Each joint of a robot arm has a small brake: a solenoid pulls back a pin that otherwise stops a toothed disc. We need the piece that holds the solenoid and guides the pin, 300 a year. Measure outwards from the disc's rim and up from the flat seat. The pin, 3.96 mm in diameter and 7 mm long, lies 4.5 mm up; its tip rests at 0.5 mm and springs 2.5 mm inwards. It sits on the end of the solenoid's nose, 5.94 mm in diameter and 2 mm long. The solenoid's body is 8 mm in diameter. The seat has two M2.5 threads, 14 mm apart, on a line at 5 mm. A circuit board hangs 12 mm above the seat. The disc pushes the pin sideways with up to 81 N, about 1 mm inside its rim.

What counts here is that the pin slides freely in line with the solenoid. So seat and guide are cut in one set-up: a 6 mm counterbore, 2 mm deep, for the nose, and a reamed 4 mm hole through the rest. The nose has 0.06 mm of play in its counterbore and is glued in, with the glue kept off the pin.

The block is 9 mm long, the 7 mm pin plus the 2 mm nose, so the resting pin ends flush with the front face. Sprung out, it keeps 4.5 mm in the guide. The 81 N act 1.5 mm ahead of that, so the pressure at the guide's edge is about six times the mean of 81 / (4 × 4.5) = 4.5 MPa: 27 MPa, still modest for aluminium.

Height is limited by the board: 9 mm of block and a 2.5 mm screw head make 11.5 mm of the 12 mm. A width of 20 mm takes the two screws astride the pin, with about 3.3 mm of metal between their holes and the counterbore.

It is sawn from 6061 flat bar. One block serves every joint, since the largest disc sets the load.

The part in OpenSCAD (millimetres):

```openscad
// Brake bracket. x runs outwards from its front face, which stands 0.5 mm outside the disc's rim; z runs up from the seat.

$fn = 96;

BRACKET_LONG = 9;
BRACKET_WIDE = 20;
BRACKET_HIGH = 9;
BRACKET_PITCH = 14;
SOLENOID_NOSE = 2;
SOLENOID_NOSE_D = 6;
PIN_D = 4;
SCREW_CLEAR = 2.9;
eps = 0.01;

module bracket_screws() {
    for (y = [-1, 1])
        translate([BRACKET_LONG / 2, y * BRACKET_PITCH / 2, -eps])
            cylinder(d = SCREW_CLEAR, h = BRACKET_HIGH + 2 * eps);
}

module bracket_holes() {
    bracket_screws();

    translate([BRACKET_LONG - SOLENOID_NOSE, 0, BRACKET_HIGH / 2])
        rotate([0, 90, 0])
            cylinder(d = SOLENOID_NOSE_D, h = SOLENOID_NOSE + eps);

    translate([-eps, 0, BRACKET_HIGH / 2])
        rotate([0, 90, 0])
            cylinder(d = PIN_D, h = BRACKET_LONG + 2 * eps);
}

module bracket() {
    difference() {
        translate([0, -BRACKET_WIDE / 2, 0])
            cube([BRACKET_LONG, BRACKET_WIDE, BRACKET_HIGH]);
        bracket_holes();
    }
}

bracket();
```
